Loose spacers keep the gears and worms of a kit-built toy robot in place along their axles, ten in each robot and 200,000 a year. The axles are cross-shaped, 7.6 mm across, and turn dry at up to 230 rpm; a spacer fills a gap of 10.2 mm between a gear or worm and the flat side of a rod, or two together fill 20.2 mm, and the rod's hole has a step 8.7 mm wide in its mouth. The hardest-worked one passes a worm's thrust of 24 N into an ABS rod, and on the wheel axles a worm's thread passes 9 mm from the axle's centre.

The step in the rod's mouth settles the diameter: a spacer narrower than 8.7 mm would sink into it. This one is 10 mm across in the middle and 9.8 mm at its ends, so it bears on a ring outside the step and clears the worm's thread by 4 mm. The ring has 16 mm², and 24 N on it makes 1.5 MPa.

It is 10 mm long. That leaves 0.2 mm of play in either gap, whether one sleeve or two fill it.

The bore is 7.8 mm in the middle, 0.2 mm over the axle, so the sleeve slips on easily. Acetal suits a dry face that rubs on ABS; wear at the worm still needs a running test. The mould parts across the middle of the length, and bore and outside taper 1° both ways from there. Both ends are therefore alike, and a child cannot fit it the wrong way round.

The model, in CadQuery:

```python
"""Sleeve."""

import math
import cadquery as cq

DRAFT = 1
HOLE_D = 7.8  # bore at the middle of the length, its narrowest place
SLEEVE_D, SLEEVE_LENGTH = 10, 10


def lean(height):
    """How far a drafted wall leans over that height."""
    return height * math.tan(math.radians(DRAFT))


end, bore = SLEEVE_LENGTH / 2, HOLE_D / 2

result = (
    cq.Workplane("XZ")
    .polyline(
        [
            (bore, 0),
            (bore + lean(end), -end),
            (SLEEVE_D / 2 - lean(end), -end),
            (SLEEVE_D / 2, 0),
            (SLEEVE_D / 2 - lean(end), end),
            (bore + lean(end), end),
        ]
    )
    .close()
    .revolve(360, (0, 0, 0), (0, 1, 0))
)
```
